Two identical crank wheels drive the legs of a small toy, 300,000 a year in all, running greased on fixed 2 mm steel pins between housing walls 10.1 mm apart. Each meshes with a nylon idler of 52 teeth, module 0.5, profile shift -0.35 and teeth thinned by 0.1 mm for backlash, 3 mm wide, in the middle of that space and 25 mm away, and moves one rod on each side round a circle of 2.5 mm radius, the two half a turn apart; the rods lie from 1.9 to 4.9 mm either side of the middle and have eyes of 10.55 mm. The torque reaches 94 mN m when a leg is held, and both wheels must be set to the same angle at assembly.

The distance settles the teeth: 25 mm at module 0.5 makes 100 in all, so this wheel has 48. Its profile shift of +0.35 balances the idler's -0.35, so the distance stays. Acetal runs well against the nylon idler and on steel.

Wheel and both eccentrics are one moulding, one eccentric in each mould half, so their opposed phase can't slip. At 10.4 mm across, an eccentric still surrounds the 2.1 mm bore with 5.2 - 2.5 - 1.05 = 1.65 mm. At 94 mN m a rod pushes with 94/2.5 = 38 N, only about 1.2 MPa on the eccentric.

A blind hole of 4.4 mm in the thick side of each eccentric evens out the walls. A collar 0.25 mm high keeps the rods off the teeth. Two windows through the wheel take a fork that sets both cranks alike. The gate sits in a dimple 0.6 mm deep, so its stub can't rub on the housing.

CAD program (CadQuery, mm):

```python
"""Crank gear. A wheel with an eccentric on each face, half a turn apart."""

import math
import cadquery as cq

PIN_BORE = 2.1
GATE_SINK = 0.6  # how far a gate lies under a running face
MODULE, SHIFT = 0.5, 0.35
CRANK_WHEEL = 48


def polar(r, angle):
    return (r * math.cos(math.radians(angle)), r * math.sin(math.radians(angle)))


THROW, ECCENTRIC_D = 2.5, 10.4
CASE_HALF = 5.05
BLADE_OUT = 4.9


def post(d, z0, z1, spot, draft):
    """A round post, d across at z0, narrowing by the draft toward z1."""
    h = abs(z1 - z0)
    return cq.Solid.makeCone(
        d / 2,
        d / 2 - h * math.tan(math.radians(draft)),
        h,
        cq.Vector(*spot, z0),
        cq.Vector(0, 0, math.copysign(1, z1 - z0)),
    )


def teeth(count):
    """Outline of involute teeth, the first of them on +x."""
    pitch = MODULE * count / 2
    base, root, tip = pitch * math.cos(math.radians(20)), pitch + MODULE * (SHIFT - 1.25), pitch + MODULE * (SHIFT + 1)
    width = MODULE * (math.pi / 2 + 2 * SHIFT * math.tan(math.radians(20)))

    def involute(r):
        a = math.acos(min(base / r, 1))
        return math.tan(a) - a

    def half(r):
        return math.degrees(width / 2 / pitch + involute(pitch) - involute(r))

    start = max(base, root)
    middle = (start + tip) / 2
    outline = cq.Workplane("XY")
    for k in range(count):
        a = 360 * k / count
        foot = polar(start, a - half(start))
        outline = outline.lineTo(*foot) if k else outline.moveTo(*foot)
        outline = (
            outline.threePointArc(polar(middle, a - half(middle)), polar(tip, a - half(tip)))
            .lineTo(*polar(tip, a + half(tip)))
            .threePointArc(polar(middle, a + half(middle)), polar(start, a + half(start)))
        )
    return outline.close()


CRANK_GATE = (1.4, 3.1)

wheel = teeth(CRANK_WHEEL).extrude(1.5, both=True)

eccentric = (
    cq.Workplane("XY", origin=(THROW, 0, 1.5))
    .circle((ECCENTRIC_D + 2) / 2)
    .extrude(0.25)
    .union(post(ECCENTRIC_D, 1.75, BLADE_OUT, (THROW, 0), 0.5))
    .cut(post(4.4, CASE_HALF, 1.5, (THROW + 1.9, 0), 0.6))
)

# a fork through these times both cranks
window = (
    cq.Workplane("XY")
    .moveTo(*polar(10.2, 58))
    .threePointArc(polar(10.2, 90), polar(10.2, 122))
    .lineTo(-3.4, 7.1)
    .lineTo(3.4, 7.1)
    .close()
    .extrude(1.5, both=True)
)

bore = cq.Workplane("XY").circle(PIN_BORE / 2).extrude(CASE_HALF, both=True)

result = (
    wheel.union(eccentric)
    .union(eccentric.rotate((0, 0, 0), (0, 1, 0), 180))
    .cut(window)
    .cut(window.rotate((0, 0, 0), (0, 0, 1), 180))
    .cut(bore)
    .faces(">Z or <Z")
    .edges(cq.selectors.RadiusNthSelector(0))
    .chamfer(0.3)
    .cut(post(2.6, BLADE_OUT, BLADE_OUT - GATE_SINK, CRANK_GATE, 45))  # sinks the gate
)
```
